Behind the workspace of a sealed cell-culture cabinet runs a gas duct with a fan and heater. This part closes the duct's service opening and comes off for repairs.
- Datum: middle of the opening's lower edge. Opening 1050 wide, 410 high, in a 10 mm wall.
- Side walls stand at ±567. Keep clear below −40 (fan outlet) and above 445 (filters).
- Goes in and out through a front opening 1066 × 540.
- Carries a wall socket at (216, 52): body 42 × 50, M4 screws 60.3 apart. A box cemented to the panel's back shuts the socket's terminals and window off from the duct.
- Holds a shelf upright by two M4 screws at (±492, 120), which pass through the panel into tapped pads, 24 × 24 × 10, cemented to its back; the shelf's weight rests on the floor.
- Suction behind it to 50 Pa; leakage should be small.
- Warm, damp, wiped with dilute bleach. 80 needed yearly.

Leakage past this panel is unfiltered, so I make it overlap the opening generously: 1130 × 466 mm, which is 40 mm over at the sides, 32 below and 24 above. Eight M4 screws round the edge hold it flat to the wall.

At 1130 mm it is longer than the front opening. Turned by 25 degrees it spans 1130 × cos 25° = 1024 mm and passes, so it can stay in one piece without a seam.

The load is slight. At 50 Pa a strip across the 410 mm height sees about 0.2 MPa in 6 mm acrylic, so 6 mm is plenty and keeps the panel easy to handle through the front. It is routed from sheet. The socket's window is 46 × 54 mm, 2 mm clear of the body all round, and the socket screws thread straight into the panel.

The part in CadQuery (millimetres):

```python
"""Baffle, seen from the workspace: y counts from 146 mm below the opening's lower edge, z from the wall's face."""

import cadquery as cq

M4_FREE = 4.5
WIDTH = 1154
WALL = 10
INSIDE = WIDTH / 2 - WALL
BAFFLE_T = 6
BAFFLE_Z = (114, 580)
BAFFLE_SCREWS = [(s * x, z) for s in (-1, 1) for x, z in ((545, 154), (545, 568), (140, 568), (60, 134))]
SOCKET_AT, SOCKET_SCREWS = (216, 198), [(-30.15, 0), (30.15, 0)]  # 86-type wall socket
SHELF_W = 1020
SHELF_Z = 286
SHELF_T = 8
BRACKET_T = 6
PAD_SIDE = 24
SHELF_SCREWS = [(s * ((SHELF_W - PAD_SIDE) / 2 - BRACKET_T), SHELF_Z - SHELF_T - PAD_SIDE / 2) for s in (-1, 1)]


def shifted(points, by):
    return [(x + by[0], y + by[1]) for x, y in points]


window = (
    cq.Workplane("XY")
    .center(*SOCKET_AT)
    .rect(46, 54)
    .extrude(BAFFLE_T)
    .edges("|Z")
    .fillet(4)
)

baffle = (
    cq.Workplane("XY")
    .center(0, sum(BAFFLE_Z) / 2)
    .rect(2 * (INSIDE - 2), BAFFLE_Z[1] - BAFFLE_Z[0])
    .extrude(BAFFLE_T)
    .edges("|Z")
    .fillet(3)
    .faces(">Z")
    .workplane(origin=(0, 0, 0))
    .pushPoints(BAFFLE_SCREWS + SHELF_SCREWS)
    .hole(M4_FREE)
    .pushPoints(shifted(SOCKET_SCREWS, SOCKET_AT))
    .hole(4)
    .cut(window)
)

result = baffle
```
